An air cylinder that turns packs sits on a shelf beside a conveyor. The shelf must stand above the conveyor's side plate, and this part joins the two.

Datum: the side plate's top edge, 9.5 mm thick.
- The shelf's underside lies 21.5 mm above it. The shelf is 590 mm long and 9.5 thick, and sticks out 425 mm on one side only.
- Side plate and shelf run together for 505 mm.
- The cylinder's feet are 150 mm wide, centred 227 mm from the shelf's downstream end.
- Shelf and cylinder weigh 24 kg, centred about 210 mm out. The cylinder pushes with up to 1,180 N, 64 mm above the datum, and its reaction also tips the shelf outward.
- Wet hall; permanent joint; 30 a year.

The shelf hangs out to one side, so this joint works in bending. Weight gives 24 x 9.81 x 0.21 = 49 N m and the cylinder's push 1,180 x 0.064 = 76 N m, together 125 N m.

A plain upright strip does it. I make it 9.53 mm thick, the same as the side plate, so that it stands flush on the edge and can be welded along both faces. It is 360 mm long, from the shelf's downstream end to 58 mm beyond the cylinder's feet. The section then has 360 x 9.53² / 6 = 5,450 mm³, and the stress is 23 MPa.

The height of 21.5 mm follows from the shelf. The strip is laser cut from 304 like the conveyor around it, so it welds without a change of material and stays bare.

The model, in build123d:

```python
"""Shelf riser.

Z counts from the floor: the side plate's top edge lies at Z = 895. Y runs downstream, and the shelf sticks out toward -X.
"""

from build123d import *

def both(half, middle=0):
    return (middle - half, middle + half)


T10 = 9.53
BELT_TOP = 900
UP = (0, 0, 1)
EAST = (1, 0, 0)
NORTH = (0, 1, 0)
WIDE_T = 5
TURNER = (-3480, -1107, 926)
TURNER_SHELF = ((-3900, -3465), (-1470, -880))


def across(axis, at=0):
    return {"X": Plane.YZ.offset(at), "Y": Plane.XZ.offset(-at), "Z": Plane.XY.offset(at)}[axis]


def pull(sketch, axis, span, mode=Mode.ADD):
    """Extrudes a sketch along the axis, from span[0] to span[1]."""
    extrude(across(axis, min(span)) * sketch, amount=abs(span[1] - span[0]), dir={"X": EAST, "Y": NORTH, "Z": UP}[axis], mode=mode)


def pads(axis, size, points, span, r=0, mode=Mode.ADD):
    """A rectangle of that size about each point."""
    with BuildSketch() as outline:
        with Locations(*points):
            RectangleRounded(*size, r) if r else Rectangle(*size)
    pull(outline.sketch, axis, span, mode)


def slab(x, y, z, mode=Mode.ADD):
    pads("Z", (abs(x[1] - x[0]), abs(y[1] - y[0])), [(sum(x) / 2, sum(y) / 2)], z, mode=mode)


with BuildPart() as riser:
    slab(both(T10 / 2), (-1240, TURNER_SHELF[1][1]), (BELT_TOP - WIDE_T, TURNER[2] - T10))

result = riser.part
```
